Design the connection plate at the rear of a slide stainer's fluid cabinet, where tubes and cables leave for the modules above and below.

It carries:
- twelve tube couplings: M10 x 1 stem, body 16 mm across and 14 mm long, thumb latch reaching 11 mm above centre;
- two power sockets: 22 mm barrel, M3 screws on a 26 mm square;
- one DIN socket: 14.6 mm barrel, M3 screws 23 mm apart.

Measure from the cabinet's floor, its outer rear face and the window's left edge, seen from behind. The window is 195 mm wide and runs from 25 to 139 mm high. Two M4 floor studs stand 28 mm in, at 48 and 138 mm from the left. Inside, 95 mm of depth is free.

Plugs are pushed in by hand with up to 30 N. Buffer and ethanol drip when a tube is unplugged. We need 250 a year.

The plate has to fill the window, stand on two floor studs and live with salty drips. I use 1.9 mm stainless 304, turret punched and folded into an L. Bare stainless has no coat for the plugs to wear through.

The upright stands 10 mm inside the rear face, so the 14 mm couplings stick out only 4 mm. It is 205 mm wide and overlaps the window by 5 mm at each side.

Couplings are at least 23 mm apart across and 24 mm in height. That leaves 7 mm between bodies and 5 mm above a latch.

The power sockets' M3 threads are in extruded collars, 3.1 mm long instead of 1.9, so no nuts are needed behind.

A 30 N push on the top row, 109 mm up, gives 3.3 N m. The outermost coupling lies 43 mm past the nearer stud, so I let that stud take it all. The flange then bends over about 39 mm, the 7 mm nut and 16 mm to each side, less the 4.5 mm hole: 34.5 x 1.9² / 6 = 21 mm³. That is about 160 MPa, which is not low, but still under this steel's yield of about 210 MPa.

The part in CadQuery (millimetres):

```python
"""Bulkhead.

x counts from the cabinet's middle, with the window's left edge at -208; y from the outer rear face inward;
z from the underside of the floor, whose top is at 1.21.
"""

import cadquery as cq


def grid(xs, ys):
    """Points at each x and y of a workplane."""
    return [(x, y) for x in xs for y in ys]


def both(v):
    return -v, v


T = 1.21  # cabinets and covers
GT = 1.9  # chassis and brackets
COLLAR = 1.2  # height of an extruded, tapped collar
BULKHEAD_Y, BULKHEAD_X, BULKHEAD_H = 10, (-208, -13), 140
BULKHEAD_STUDS = grid((-160, -70), (28,))
BULKHEAD_SOCKETS = grid((-181,), (93, 50))
SENSOR_SOCKET = (-147, 74)
PLUGGED = grid((-117, -94, -50), (73, 49)) + [(-147, 49)]
COUPLINGS = PLUGGED + grid((-27,), (73, 49)) + grid((-73, -50, -27), (110,))  # the last five, for exhaust and tests, have no tubes plugged in outside
SOCKET_SCREWS = [(x + dx, z + dz) for x, z in BULKHEAD_SOCKETS for dx, dz in grid(both(13), both(13))]
DIN_SCREWS = [(SENSOR_SOCKET[0] + dx, SENSOR_SOCKET[1]) for dx in both(11.5)]

start, end = BULKHEAD_X[0] - 5, BULKHEAD_X[1] + 5

# Sheet folded square, with the bend's outer and inner radii
piece = (
    cq.Workplane("YZ", origin=(start, 0, 0))
    .polyline([
        (BULKHEAD_Y, BULKHEAD_H + 8),
        (BULKHEAD_Y, T),
        (38, T),
        (38, T + GT),
        (BULKHEAD_Y + GT, T + GT),
        (BULKHEAD_Y + GT, BULKHEAD_H + 8),
    ])
    .close()
    .extrude(end - start)
    .edges("|X and <Y and <Z")
    .fillet(2 * GT)
    .edges(cq.selectors.NearestToPointSelector(((start + end) / 2, BULKHEAD_Y + GT, T + GT)))
    .fillet(GT)
)

# The wall's front face; the metal lies behind it, along the negative normal
front = cq.Workplane("XZ", origin=(0, BULKHEAD_Y, 0))

# Extruded and tapped holes for the sockets' screws
piece = piece.union(front.pushPoints(SOCKET_SCREWS).circle((3 + GT) / 2).extrude(-(GT + COLLAR)))
piece = piece.cut(front.pushPoints(SOCKET_SCREWS).circle(3 / 2).extrude(-(GT + COLLAR)))

# Holes through the wall
for places, d in (
    (BULKHEAD_SOCKETS, 23),
    (COUPLINGS, 10.5),
    ([SENSOR_SOCKET], 15),
    (DIN_SCREWS, 3),
):
    piece = piece.cut(front.pushPoints(places).circle(d / 2).extrude(-2 * GT))

# Holes through the foot
piece = piece.cut(cq.Workplane("XY").pushPoints(BULKHEAD_STUDS).circle(4.5 / 2).extrude(6))

result = piece
```
